- Purpose: close a 30 mm port in the end panel of an indoor robot's chassis.
- Panel: 3 mm thick, with three M3 threads on a 44 mm circle round the port's centre, 120° apart.
- Solid metal touches the panel's back behind two of the threads, so no screw may come through. The screws are M3 x 4 with 5.7 mm heads.
- The next port's centre is 56 mm away. An antenna's 12 mm collar stands 34.7 mm from the centre of the nearest one. On the outer side the panel ends 21 mm from the port's centre, and a wheel module rises past its face from 29 mm.
- No load beyond a knock from a shoe or trolley.
- It shows, and must match the painted panel.
- 32 a year.

A plain disc does the job: laser-cut from 5052, tumbled so that no edge cuts a hand, and powder-coated like the panel.

The thickness follows from the screw. Through 1.5 mm of cover, an M3 x 4 enters the panel by 2.5 mm: five turns of thread, and 0.5 mm short of coming out behind.

The diameter is 54 mm. The screw heads reach out to a radius of 24.9 mm, so they sit fully on the disc, and neighbouring covers keep 2 mm between them. The antenna's collar is also clear, and the wheel module by 2 mm.

Three 3.4 mm holes match the threads. The disc overlaps the port by 12 mm; on the outer side, where the panel ends, 6 mm of that has metal behind it.

The part in CadQuery (millimetres):

```python
"""Round cover."""

import cadquery as cq

CLEARANCE = {2: 2.4, 3: 3.4, 4: 4.5, 5: 5.5, 6: 6.6, 8: 9}
COVER_D = 54
COVER_T = 1.5
COVER_PCD = 44

cover = (
    cq.Workplane("XY")
    .circle(COVER_D / 2)
    .extrude(COVER_T)
    .faces(">Z")
    .workplane(origin=(0, 0, COVER_T))
    .polarArray(COVER_PCD / 2, 0, 360, 3)
    .hole(CLEARANCE[3])
)

result = cover
```
